We need the piece by which one person lifts one side of a 33 kg tracked robot; ten a year.

It mounts on the outer face of an upright carrier plate. Datum: that face, at the plate's middle, heights from the floor. The plate's top bar spans 163 to 181 mm and has M4 threads at height 172, at 40 and 80 mm to each side. Below the bar the plate is open for fingers, as far as the track's side plate, which stands 10 mm behind the datum and reaches up to 99 mm.

The piece holds a plastic grip 140 mm long with a flat base 12 mm wide, held from below by two 2.9 mm tapping screws 100 mm apart. It also takes two 16 mm rubber buffers with M4 studs on its outer side.

Climbing arms swing beyond 115 mm to each side of the middle. A gloved hand must fit.

One hand may hold the whole robot: 325 N upward, or 325 N straight outward when it hangs on its side. Expect rain and knocks.

Hanging tilted, between the two lifts, is the hard case. The grip sits 69 mm below the opening's upper edge and 51 mm outside it, 86 mm away in all, so the two legs beside the hand opening see up to 325 × 86 = 28 N m. Straight outward it is 22 N m, and upward 17 N m. Two legs 26 mm wide and 4 mm thick have a section modulus of 139 mm³, which gives 201 MPa. S355 carries that with a factor of 1.8. At 3 mm it would be 359 MPa, past yield.

One laser-cut blank, bent twice, does the job without a weld. The top strip lies flat on the carrier with four 4.5 mm holes. Below it the sheet leans out 30° to make room for knuckles, then turns into a level lip with 12 mm of flat for the grip. Inside bend radii equal the thickness.

The lean is set by the gloved hand that closes round the grip: its fingers need about 50 mm behind the strip below the opening. At 10° that strip would stand 14 mm out from the carrier's face, which leaves only 14 + 10 = 24 mm to the track's side plate. At 30° it stands 40 mm out and leaves 50 mm. That costs width: the grip reaches 67 mm out, 2 mm beyond the bolt heads on the arms' pivots, so it meets a door post first.

The opening is 140 x 71 mm. The frame is 192 mm long, 19 mm short of the arms' space at each end. The buffer threads are tapped straight into the legs. Red powder coat keeps off rust.

The model, in build123d:

```python
"""Carrying frame. x along the robot, y the height, z outward."""

from build123d import *

CARRIER_TOP = 181
HANDLE_T, HANDLE_BEND = 4, 4  # steel, since the loaded robot may hang on its side from one frame
HANDLE_HALF, HANDLE_BAR, HANDLE_LEAN, HANDLE_LEG, HANDLE_LIP = 96, 26, 30, 86, 12  # the lean leaves gloved fingers 50 to the track's side plate
HANDLE_SCREW_Z, HANDLE_SCREWS, BUFFER_AT = 172, (-80, -40, 40, 80), 44
GRIP_SCREW = 50
X, Y, Z = Vector(1, 0, 0), Vector(0, 1, 0), Vector(0, 0, 1)
CORNER = (Align.MIN, Align.MIN)
SIDES = (1, -1)


def outline(*points, mode=Mode.ADD):
    turn = sum(a[0] * b[1] - a[1] * b[0] for a, b in zip(points, points[1:] + points[:1]))
    return Polygon(*(points if turn > 0 else points[::-1]), align=None, mode=mode)


def punch(diameter, points):
    with Locations(*points):
        Circle(diameter / 2, mode=Mode.SUBTRACT)


def window(x0, y0, x1, y1, radius):
    with Locations(((x0 + x1) / 2, (y0 + y1) / 2)):
        RectangleRounded(abs(x1 - x0), abs(y1 - y0), radius, mode=Mode.SUBTRACT)


def bend(a, b, inward, angle, thickness, radius=None):
    """Bends the sheet along a-b on its outer face toward inward. Gives the outer plane of the flange: x along the bend, y away from it, z into the sheet."""
    a, b, radius = Vector(a), Vector(b), radius or thickness
    along = (b - a).normalized()
    axis = Axis(a + inward * (radius + thickness), along)
    with BuildSketch(Plane(a, x_dir=along, z_dir=along.cross(inward))) as edge:
        Rectangle((b - a).length, thickness, align=CORNER)
    revolve(edge.sketch, axis, angle)
    turned_in = inward.rotate(Axis((0, 0, 0), along), angle)
    return Plane(axis.position - turned_in * (radius + thickness), x_dir=along, z_dir=turned_in)


def on(plane, x, y, z=0):
    return plane.from_local_coords((x, y, z))


HANDLE_KNEE = CARRIER_TOP - HANDLE_BAR + 4
HANDLE_OUT = Z.rotate(Axis.X, -HANDLE_LEAN)
HANDLE_SLANT = Plane(Vector(0, HANDLE_KNEE, HANDLE_T + HANDLE_BEND) - HANDLE_OUT * (HANDLE_T + HANDLE_BEND), x_dir=-X, z_dir=HANDLE_OUT)
HANDLE_SHELF = Plane(on(HANDLE_SLANT, 0, HANDLE_LEG, HANDLE_T + HANDLE_BEND) - Y * (HANDLE_T + HANDLE_BEND), x_dir=-X, z_dir=Y)

with BuildPart() as frame:
    with BuildSketch() as bar:
        outline((-HANDLE_HALF, HANDLE_KNEE), (HANDLE_HALF, HANDLE_KNEE), (HANDLE_HALF, CARRIER_TOP), (-HANDLE_HALF, CARRIER_TOP))
        fillet(bar.vertices().group_by(Axis.Y)[-1], 3)
        punch(4.5, [(y, HANDLE_SCREW_Z) for y in HANDLE_SCREWS])
    extrude(amount=HANDLE_T)
    bend((HANDLE_HALF, HANDLE_KNEE, 0), (-HANDLE_HALF, HANDLE_KNEE, 0), Z, HANDLE_LEAN, HANDLE_T, HANDLE_BEND)
    with BuildSketch(HANDLE_SLANT):
        Rectangle(2 * HANDLE_HALF, HANDLE_LEG, align=(Align.CENTER, Align.MIN))
        window(HANDLE_BAR - HANDLE_HALF, 7, HANDLE_HALF - HANDLE_BAR, HANDLE_LEG - 8, 4)
        punch(4, [(s * (HANDLE_HALF - HANDLE_BAR / 2), BUFFER_AT) for s in SIDES])
    extrude(amount=HANDLE_T)
    bend(on(HANDLE_SLANT, -HANDLE_HALF, HANDLE_LEG), on(HANDLE_SLANT, HANDLE_HALF, HANDLE_LEG), HANDLE_OUT, 90 - HANDLE_LEAN, HANDLE_T, HANDLE_BEND)
    with BuildSketch(HANDLE_SHELF) as shelf:
        Rectangle(2 * HANDLE_HALF, HANDLE_LIP, align=(Align.CENTER, Align.MIN))
        fillet(shelf.vertices().group_by(Axis.Y)[-1], 10)
        punch(3.4, [(s * GRIP_SCREW, HANDLE_LIP / 2) for s in SIDES])
    extrude(amount=HANDLE_T)

result = frame.part
```
